A motor's power connector has pins in an open-topped shroud. This gasket lies on the shroud's floor and seals the pins once the plug is on.

- Shroud inside: 4.8 × 11.6 mm, corners rounded 0.7 mm; the corner at +x, −y is cut off by 1.86 mm each way
- Pins: 0.6 mm across, at (−1, −4.4), (1, −2.3), (−1, −0.2), (1, 1.9), (−1, 4.4) and (1, 4.4) from the middle
- The face of the plug's contact block, 4.6 × 11.4 mm, stops 1.0 mm above the floor; it is flat but for a 0.2 mm bevel round its edge and a funnel at each pin, 1.3 mm wide at the face and narrowing at 45° to 0.8 mm
- Two M1.6 screws pull the plug down, so closing must take little force
- IP65 with the plug on; 40 °C
- Can be lifted out and renewed
- Needed: 20,000 a year

Two small screws cannot squeeze solid rubber over this whole area, so the gasket is closed-cell silicone foam. It is 1.5 mm thick and is pressed to 1.0 mm, a squeeze of one third. That takes up small errors in floor and plug at low force.

The outline is 4.7 × 11.5 mm, 0.05 mm clear of the shroud on each side. It drops in without glue and lifts out again. The cut corner follows the shroud, so the gasket goes in with its holes over the pins.

Each hole is 1.0 mm for a 0.6 mm pin, so that the foam does not catch and tear as it goes down. The seal is made by the foam pressed between floor and plug round each hole. The narrowest strip between two holes is 1.0 mm, and 0.85 mm remains at the edge. Of these, 0.7 mm and 0.45 mm lie under the flat of the plug's face and get the full squeeze; under the slopes of funnels and bevel the foam is still squeezed by a fifth or more.

A steel-rule die cuts outline and holes from sheet in one stroke.

CAD program (OpenSCAD, mm):

```openscad
// Power gasket.

$fn = 96;
eps = 0.01;

SHROUD_PLAY = 0.1;
GASKET_T = 1.5;
GASKET_HOLE = 1;
BLOCK_R = 0.6;
BLOCK_KEY = 1.8;
POWER_BLOCK = [4.6, 11.4];
PHASE_PINS = [[-1, -4.4], [1, -2.3], [-1, -0.2]];  // from the block's middle
BRAKE_PINS = [[-1, 4.4], [1, 4.4]];
EARTH_PIN = [1, 1.9];
POWER_PINS = concat(PHASE_PINS, BRAKE_PINS, [EARTH_PIN]);

// A contact block from above; its cut corner is the key.
module block_outline(block, grow = 0) {
    x = block[0] / 2 + grow;
    y = block[1] / 2 + grow;
    key = BLOCK_KEY + grow * (2 - sqrt(2));
    r = BLOCK_R + grow;
    offset(r = r)
        offset(delta = -r)
            polygon([[x, y], [-x, y], [-x, -y], [x - key, -y], [x, key - y]]);
}

module gasket(block, pins) {
    difference() {
        linear_extrude(height = GASKET_T)
            block_outline(block, SHROUD_PLAY / 2);
        for (pin = pins)
            translate([pin[0], pin[1], -eps])
                cylinder(d = GASKET_HOLE, h = GASKET_T + 2 * eps);
    }
}

gasket(POWER_BLOCK, POWER_PINS);
```
